- Roof of a two-jar robot gripper. Datum: centre of its upper face.
- Above: 200 mm flange with a 60 mm spigot 4 mm long, a 6 mm dowel at x 42, and twelve M8 screws at r 88, the first 15 degrees from x.
- Below: six posts, each with three M6 threads 24 mm apart, square to r. Three stand at r 147 from (0, -183), at -135, -45 and 45 degrees; three are turned by 180 degrees.
- Covers enclose 307 x 677 mm, corners cut 65 mm; M3 screws 5 mm down, three on each end (x 0 and ±71), five on each side (y 0, ±98 and ±195).
- Pulleys reach within 16 mm of the datum, at y ±183 (162 mm with belt) and ±63 (36 mm, adjustable by 2 mm either way). A 3.6 mm thick belt must pass flat over them.
- A socket panel, 54 x 4 mm, rises to 7 mm below the datum at x 147.5, y 150, and needs holding sideways.
- Cable clamp: two M6 in the +x edge, 6 mm down, y 35 and 65.
- Load: up to 1.5 kN on the two posts at either end.
- 60 a year.

The plate carries the pull of six posts into a flange at its middle, so it works in bending. I choose 12 mm 6061-T6. The two posts at an end stand 287 mm from the centre and pull with 1.5 kN. At 110 mm from the centre they give 266 N m on about 5,870 mm³: 45 MPa.

A laser cuts the octagon; the mill then bores the 60 mm seat and makes the pockets, so 60 a year need no die. The flange's M8 threads go right through. The post screws are sunk 6.5 mm, which keeps the upper face flat.

A 12 mm plate leaves only 4 mm over the pulleys. Round pockets 3 mm deep, 176 and 50 mm across, make it 7 mm, enough to work the belt over them. A groove 4.3 mm wide and 6 mm deep holds the socket panel's edge without screws. The edge is thick enough for the cover threads and the two M6 holes for the clamp.

The part in build123d (millimetres):

```python
"""Top plate. Its underside lies on z = 0, so the brief's datum is at z = 12; TOP is the height of that upper face in the whole gripper."""

import math
from build123d import *

PITCH = {3: 0.5, 4: 0.7, 5: 0.8, 6: 1, 8: 1.25}
CORE = {3: 2.5, 4: 3.3, 5: 4.2, 6: 5, 8: 6.8}  # tap drills
CLEAR = {3: 3.4, 4: 4.5, 5: 5.5, 6: 6.6, 8: 9}
CAP_SINK, SINK_DEPTH = {6: 11, 8: 15}, {6: 6.5, 8: 8.5}
LEAD_IN = 0.5
DOWEL_TIGHT = 5.98
TOP = 795.5  # the top plate's upper face; other heights hang from it
LENGTH = 680
WIDTH = 310
CORNER = 66
MODULE_Y = 183  # from the middle to the axis of each module, the half of the gripper that holds one jar
COVER_T = 1.5
PLATE_T, PLATE_CORNER = 12, 3  # thickness, and the rounding of the octagon's corners
ROOF_Z = TOP - PLATE_T
IN_X, IN_Y = WIDTH / 2 - COVER_T, LENGTH / 2 - COVER_T  # inside the covers
IN_CORNER = CORNER - COVER_T * (2 - math.sqrt(2))
END_SCREWS, SIDE_SCREWS = (-71, 0, 71), (-195, -98, 0, 98, 195)
ROW_TOP = TOP - 5
POST_R = 147
POST_SCREW = 24
BELT_RELIEFS, BELT_RELIEF_DEEP = (176, 50), 3  # in the top plate, so that a belt can be passed over its pulleys
DRESS_HOLES, DRESS_Z = (35, 65), TOP - PLATE_T / 2  # M6 for the clamp of the robot's dress pack, between the wrist and the sockets
NOTCHES = 12
NOTCH_R = 88
SPIGOT_D = 60
FLANGE_PIN = (42, 0)
FINGERS = (-135, -45, 45)  # directions of a module's three fingers from its axis; a post stands over each
BELT_PITCH = 5
BELT_TEETH = 115
SMALL_TEETH = 20
LARGE_TEETH = 100
PANEL_Y = 150
PANEL_W = 54
PANEL_T = 4
PANEL_INSET = 4
PANEL_PLAY = 0.3
PANEL_GROOVE = (PANEL_W + 8, PANEL_T + PANEL_PLAY, 6)  # in the top plate, for the socket plate's upper edge: length, width, depth


def polar(r, angle, w=0):
    """The point r out along a direction and w to its left."""
    c, s = math.cos(math.radians(angle)), math.sin(math.radians(angle))
    return r * c - w * s, r * s + w * c


def belt_centres():
    small, large = (n * BELT_PITCH / (2 * math.pi) for n in (SMALL_TEETH, LARGE_TEETH))
    centres = BELT_PITCH * BELT_TEETH / 4
    for _ in range(20):
        lean = math.asin((large - small) / centres)
        centres = (BELT_PITCH * BELT_TEETH - large * (math.pi + 2 * lean) - small * (math.pi - 2 * lean)) / (2 * math.cos(lean))
    return small, large, centres, lean


SMALL_R, LARGE_R, MOTOR_Y, BELT_LEAN = belt_centres()
FLANGE_SCREWS = [polar(NOTCH_R, (k + 0.5) * 360 / NOTCHES) for k in range(NOTCHES)]
PANEL_X = IN_X - PANEL_INSET  # the socket plate's outer face


def both(points):
    """Points of a module, in the frame, for the near and the far one."""
    return [(s * x, s * (y - MODULE_Y)) for s in (1, -1) for x, y in points]


def post_screws(places):
    return both([polar(POST_R, a, w) for a in FINGERS for w in places])


POST_TOPS = (-POST_SCREW, 0, POST_SCREW)
UP, DOWN = (0, 0, 1), (0, 0, -1)
HANGING = (Align.CENTER, Align.CENTER, Align.MAX)


def facing(way, *points):
    """Places on a face that looks along way."""
    return Locations(*[Plane(origin=p, z_dir=way).location for p in points])


def above(points, z):
    return facing(UP, *[(x, y, z) for x, y in points])


def below(points, z):
    return facing(DOWN, *[(x, y, z) for x, y in points])


def hole(d, depth):
    Cylinder(d / 2, depth, align=HANGING, mode=Mode.SUBTRACT)


def lead_in(d):
    Cone(d / 2, d / 2 + LEAD_IN, LEAD_IN, align=HANGING, mode=Mode.SUBTRACT)


def seat(d, depth):
    """A reamed or bored hole with its lead-in."""
    hole(d, depth)
    lead_in(d)


def tapped(m, depth):
    """A blind thread, drilled three pitches deeper."""
    hole(m, depth)
    hole(CORE[m], depth + 3 * PITCH[m])


def sunk(m, depth):
    """Clearance and counterbore for a socket cap screw."""
    hole(CLEAR[m], depth)
    hole(CAP_SINK[m], SINK_DEPTH[m])


def outline(points, plane=Plane.XY, cut=fillet):
    """A polygon; a corner given as (x, y, size) is rounded, or chamfered."""
    flat = [p[:2] for p in points]
    clockwise = sum((b[0] - a[0]) * (b[1] + a[1]) for a, b in zip(flat, flat[1:] + flat[:1])) > 0
    with BuildSketch(plane) as sketch:
        Polygon(*(flat[::-1] if clockwise else flat), align=None)
        for x, y, size in (p for p in points if len(p) > 2):
            cut(sketch.vertices().sort_by_distance((x, y, 0))[0], size)
    return sketch.sketch


def mirrored(half):
    """An outline that is symmetric about x = 0, from its right half."""
    return [*half, *[(-x, *rest) for x, *rest in half[::-1] if x]]


def folded(half):
    """An outline that is symmetric about y = 0, from its upper half."""
    return [*half, *[(x, -y, *rest) for x, y, *rest in half[::-1] if y]]


def octagon():
    quarter = [(IN_X - IN_CORNER, IN_Y, PLATE_CORNER), (IN_X, IN_Y - IN_CORNER, PLATE_CORNER)]
    return outline(mirrored(folded(quarter)))


def cover_threads(z):
    """Tapped holes for one row of cover screws, round a plate's edge."""
    for s in (1, -1):
        with facing((0, s, 0), *[(x, s * IN_Y, z) for x in END_SCREWS]):
            tapped(3, 8)
        with facing((s, 0, 0), *[(s * IN_X, y, z) for y in SIDE_SCREWS]):
            tapped(3, 8)


def slot_from_below(piece, sketch, depth):
    """A slot with its lead-in, in a plate that lies on z = 0."""
    extrude(sketch, depth, mode=Mode.SUBTRACT)
    chamfer(piece.edges(Select.LAST).group_by(Axis.Z)[0], LEAD_IN)


def panel_groove():
    with BuildSketch() as groove:
        with Locations((PANEL_X - PANEL_T / 2, PANEL_Y)):
            SlotOverall(*PANEL_GROOVE[:2], 90)
    return groove.sketch


with BuildPart() as plate:
    extrude(octagon(), PLATE_T)
    with above([(0, 0)], PLATE_T):
        seat(SPIGOT_D, PLATE_T)
    with above([FLANGE_PIN], PLATE_T):
        seat(DOWEL_TIGHT, PLATE_T)
    with above(FLANGE_SCREWS, PLATE_T):
        hole(8, PLATE_T)
    with above(post_screws(POST_TOPS), PLATE_T):
        sunk(6, PLATE_T)
    for d, y in zip(BELT_RELIEFS, (0, MOTOR_Y)):
        with below(both([(0, y)]), 0):
            hole(d, BELT_RELIEF_DEEP)
    slot_from_below(plate, panel_groove(), PANEL_GROOVE[2])
    with facing((1, 0, 0), *[(IN_X, y, DRESS_Z - ROOF_Z) for y in DRESS_HOLES]):
        tapped(6, 12)
    cover_threads(ROW_TOP - ROOF_Z)

result = plate.part
```
